- Floor of a spraying drone's hub. It ties eight arm brackets together, and the landing frame hangs under it.
- Datum: centre of the top face. Arms lie at 22.5° and every 45°, bays midway between.
- Per arm: two 8 mm cheeks, 35.5 mm either side of the arm's line. Each has a tenon 18 long and 2.8 high at 168 along that line, and M5 threads at 150, 215 and 237. A lock seat 82 wide closes the bracket's outer end, from 262 outward.
- Rails below: M6 at x ±102, y ±45 and ±186.
- Bays: M4 posts at radius 222; wall feet with M4 at 255.8, ±40 across. The walls' outer faces stand 270 from the centre.
- Electrics tub above: 2.9 mm screws at ±19, ±88.
- Below: manifold, M4 at (10, -24) and (-10, 24); flowmeter, M4 at (0, -164) and (0, -192).
- Four 24 mm cable grommets at radius 195, on the diagonals.
- Each arm pulls outward with 5.6 kN.
- 120 a year.

Everything here is a flat pattern of holes, so the plate is laser-cut from 3 mm 6061-T6 and anodised. At 120 a year that needs no tooling, and all the positions come from one cutting program.

The arms' pull sets the thickness. Each tenon passes 2.8 kN into the plate over 8 x 2.8 mm, which is 125 MPa of bearing, about half the yield. The mortises are only 0.15 mm longer than the tenons, so the tenons take up the pull before the screws move in their 5.5 mm holes. Across the tenon there is 0.3 mm of play, which lets the brackets drop in.

The outline is an octagon 544 mm across its flats, so each wall foot has a straight edge to stand along. The corners at the arms are notched back to 260 mm, 85 mm wide. The middle stays closed apart from small screw holes, so the opposing pulls meet through solid plate.

The model, in build123d:

```python
"""Lower plate. Origin: centre of its underside; the brief's datum, the top face, is at z = 3."""

import math
from build123d import *

def sin(degrees):
    return math.sin(math.radians(degrees))


def cos(degrees):
    return math.cos(math.radians(degrees))


def tan(degrees):
    return math.tan(math.radians(degrees))


def polar(radius, angle):
    return radius * cos(angle), radius * sin(angle)


def corners(x, y):
    return [(x, y), (-x, y), (-x, -y), (x, -y)]


def swung(x, y, angle):
    return x * cos(angle) - y * sin(angle), x * sin(angle) + y * cos(angle)


CLEAR = {3: 3.4, 4: 4.5, 5: 5.5, 6: 6.6, 8: 9}
ARM_ANGLES = [22.5 + 45 * k for k in range(8)]
BAY_ANGLES = [45 * k for k in range(8)]  # between the arms; 270 is the front
PLATE_T = 3
FOLD_R = 185
CHEEK_T = 8
CHEEK_GAP = 63
UPPER_SCREWS_X, LOWER_SCREWS_X, CHEEK_Y = (-35, 8, 52), (-35, 30, 52), (CHEEK_GAP + CHEEK_T) / 2  # the first row is for the hub's upper plate; the second, used here, is clear of the rails below
TENON_X = -17
TENON_L = 18
TENON_PLAY = 0.15
HUB_R = 272
NOTCH_R = 260
POST_R = 222
CANOPY_T = 2.5
RIM_Z = 6
DRAFT = 3
SLOT_MOUTH_W = 85
WALL_SCREWS_Y = 40
WALL_SCREW_X = -14
WALL_R = HUB_R + RIM_Z * tan(DRAFT) - CANOPY_T / cos(DRAFT) - 0.02
GROMMET_R, GROMMET_HOLE = 195, 24
GROMMETS = [polar(GROMMET_R, bay) for bay in BAY_ANGLES[1::2]]
BOARD_SCREWS = corners(19, 88)
RAIL_X = 102
RAIL_SCREWS_Y = (-186, -45, 45, 186)
MANIFOLD_SCREWS_Y = (-24, 24)
FLOWMETER_Y = -178
FLOWMETER_SCREWS = [(0, FLOWMETER_Y + 14), (0, FLOWMETER_Y - 14)]
MANIFOLD_SCREWS = [(10, MANIFOLD_SCREWS_Y[0]), (-10, MANIFOLD_SCREWS_Y[1])]
UPPER_SCREWS, LOWER_SCREWS = ([swung(FOLD_R + x, s * CHEEK_Y, a) for a in ARM_ANGLES for s in (1, -1) for x in row] for row in (UPPER_SCREWS_X, LOWER_SCREWS_X))
WALL_SCREWS = [swung(WALL_R + WALL_SCREW_X, s * WALL_SCREWS_Y, a) for a in BAY_ANGLES for s in (1, -1)]
RAIL_SCREWS = [(s * RAIL_X, y) for s in (1, -1) for y in RAIL_SCREWS_Y]
POSTS = [polar(POST_R, a) for a in BAY_ANGLES]


def mortises():
    with BuildSketch() as slots:
        with PolarLocations(FOLD_R + TENON_X, 8, ARM_ANGLES[0]):
            with Locations((0, CHEEK_Y), (0, -CHEEK_Y)):
                Rectangle(TENON_L + TENON_PLAY, CHEEK_T + 2 * TENON_PLAY)
    return slots.sketch


with BuildPart() as plate:
    with BuildSketch():
        RegularPolygon(HUB_R, 8, major_radius=False, rotation=22.5)
        with PolarLocations(NOTCH_R + 30, 8, ARM_ANGLES[0]):
            RectangleRounded(60, SLOT_MOUTH_W, 3, mode=Mode.SUBTRACT)
        add(mortises(), mode=Mode.SUBTRACT)
        for points, d in ((LOWER_SCREWS, CLEAR[5]), (RAIL_SCREWS, CLEAR[6]), (GROMMETS, GROMMET_HOLE), (BOARD_SCREWS, CLEAR[3]),
                          (WALL_SCREWS + POSTS + MANIFOLD_SCREWS + FLOWMETER_SCREWS, CLEAR[4])):
            with Locations(*points):
                Circle(d / 2, mode=Mode.SUBTRACT)
    extrude(amount=PLATE_T)

result = plate.part
```
